- Joins a two-finger gripper to a robot's tool face. Datum: tool face z = 0, axis at the centre, gripper toward plus.
- Robot: 31.5 H7 recess, 6 mm deep; four M6 threads, 11 mm deep, on a 50 mm circle at 45°; 6 mm dowel hole at (0, 25).
- Gripper: flat end at z = 13, 62 mm across. Four M4 screws at (±23.5, ±11.9) reach down to z = 5.5. Two 3 mm dowels at (−8, 25) and (8, −25).
- The gripper's motor, 26 mm across, lies on the axis and reaches back to z = −5.
- A 3.6 mm cable enters from the +x side at z = 7.5 through a bought M8 × 0.5 gland. Its slack needs room beside the motor; its plug lies further forward, in the gripper at about z = 19.
- Load: up to 29 N m from the wrist, in an emergency stop.
- Indoors, 2,000 a year.

The motor passes right through, so the part is a ring: turned from both sides in 6061, then drilled and anodised black.

A 31.46 mm spigot, 3 mm long, centres it in the tool face. Its 27 mm bore clears the motor by 0.5 mm all round. Above z = 3 the bore opens to 38 mm, which makes room for the cable and leaves a 12 mm wall for screws and gland.

The M6 heads bear at z = 6.5 and end 0.5 mm below the top, so the gripper covers them. M6 × 16 screws then reach 9.5 mm into the robot's threads.

The M4 screws get 7.5 mm of thread. Across their 23.8 mm spacing, 29 N m puts about 610 N on each, which is little. The 3 and 6 mm dowels are pressed in here. A shallow groove runs round the outside.

The part in FreeCAD (millimetres):

```python
"""Gripper coupling."""

import FreeCAD as App
import Part
from FreeCAD import Vector
from math import cos, radians, sin

PRESS = 0.02
SLIP = 0.04
LEAD_IN = 0.3
CLEAR = {2: 2.4, 2.5: 2.9, 3: 3.4, 4: 4.5, 6: 6.6}
CAP_HEAD = {2: 3.8, 2.5: 4.5, 3: 5.5, 4: 7, 6: 10}  # ISO 4762
FINE = 0.5  # pitch of the gland's thread
TOOL_CIRCLE = 50
TOOL_BOLT = 6
TOOL_RECESS = 31.5
TOOL_DOWEL = 6
HAND_D = 62
COUPLING = 13
COUPLING_SEAM, SEAM_DEPTH = (4, 4.5), 0.3
CASING_SCREW = (23.5, 11.9)
COUPLING_ROOM, COUPLING_FLOOR, COUPLING_SPIGOT, COUPLING_SEAT, CASING_DOWEL = 38, 3, 3, 6.5, (8, 25)
GLAND_LEVEL = 7.5
GLAND_THREAD = 8
PIVOT = 3
FLAT_MOTOR = (26, 17)


def polar(r, angle, centre=(0, 0)):
    return centre[0] + r * cos(radians(angle)), centre[1] + r * sin(radians(angle))


def around(count, start=0):
    return [start + 360 * k / count for k in range(count)]


def bore(at, into, d, depth):
    return Part.makeCylinder(d / 2, depth, Vector(*at), Vector(*into))


def turned(outside, inside):
    """Revolves the section between two lines of (radius, level), both rising, about the z axis."""
    points = [Vector(r, 0, z) for r, z in outside + inside[::-1]]
    section = Part.Face(Part.makePolygon(points + points[:1]))
    return section.revolve(Vector(0, 0, 0), Vector(0, 0, 1), 360)


def stepped(start, *steps, lead=(0, 0)):
    """A line of (radius, level) through steps of (diameter, level of its end); lead: end chamfers, negative in a bore."""
    line = []
    for d, end in steps:
        line += [(d / 2, start), (d / 2, end)]
        start = end
    (r0, z0), (r1, z1) = line[0], line[-1]
    first = [(r0 - lead[0], z0), (r0, z0 + abs(lead[0]))] if lead[0] else line[:1]
    last = [(r1, z1 - abs(lead[1])), (r1 - lead[1], z1)] if lead[1] else line[-1:]
    return first + line[1:-1] + last


def sleeve(outside, bore_d, z0, z1):
    base = Vector(0, 0, z0)
    return Part.makeCylinder(outside / 2, z1 - z0, base).cut(Part.makeCylinder(bore_d / 2, z1 - z0, base))


def tool_spots():
    return [polar(TOOL_CIRCLE / 2, a) for a in around(4, 45)]


TIGHT = PIVOT - PRESS


def hand_coupling_lines():
    """z from the tool face; the spigot is that of ISO 9409-1-50-4-M6, and the gearmotor reaches through it."""
    return (stepped(-COUPLING_SPIGOT, (TOOL_RECESS - SLIP, 0), (HAND_D, COUPLING), lead=(0.5, LEAD_IN)),
            stepped(-COUPLING_SPIGOT, (FLAT_MOTOR[0] + 1, COUPLING_FLOOR), (COUPLING_ROOM, COUPLING), lead=(0, -LEAD_IN)))


def casing_spots():
    return [(x * CASING_SCREW[0], y * CASING_SCREW[1]) for y in (1, -1) for x in (1, -1)]


def casing_dowel_spots():
    return [(-side * CASING_DOWEL[0], side * CASING_DOWEL[1]) for side in (1, -1)]


def hand_coupling_holes():
    """The M4 threads run right through; the gland's thread ends in its core hole."""
    down = (0, 0, -1)
    gland = (HAND_D / 2, 0, GLAND_LEVEL)
    return ([bore((*p, COUPLING), down, d, depth)
             for d, depth in ((CLEAR[TOOL_BOLT], COUPLING + 0.5), (CAP_HEAD[TOOL_BOLT] + 0.4, COUPLING - COUPLING_SEAT))
             for p in tool_spots()]
            + [bore((*p, COUPLING), down, 4, COUPLING + 1.5) for p in casing_spots()]
            + [bore((*p, COUPLING), down, TIGHT, 5.6) for p in casing_dowel_spots()]
            + [bore((0, TOOL_CIRCLE / 2, 0), (0, 0, 1), TOOL_DOWEL - PRESS, 6),
               bore(gland, (-1, 0, 0), GLAND_THREAD, 6),
               bore(gland, (-1, 0, 0), GLAND_THREAD - FINE, 14)])


coupling = turned(*hand_coupling_lines())
coupling = coupling.cut(sleeve(HAND_D + 1, HAND_D - 2 * SEAM_DEPTH, *COUPLING_SEAM))
for hole in hand_coupling_holes():
    coupling = coupling.cut(hole)

result = coupling
Part.show(result)
```
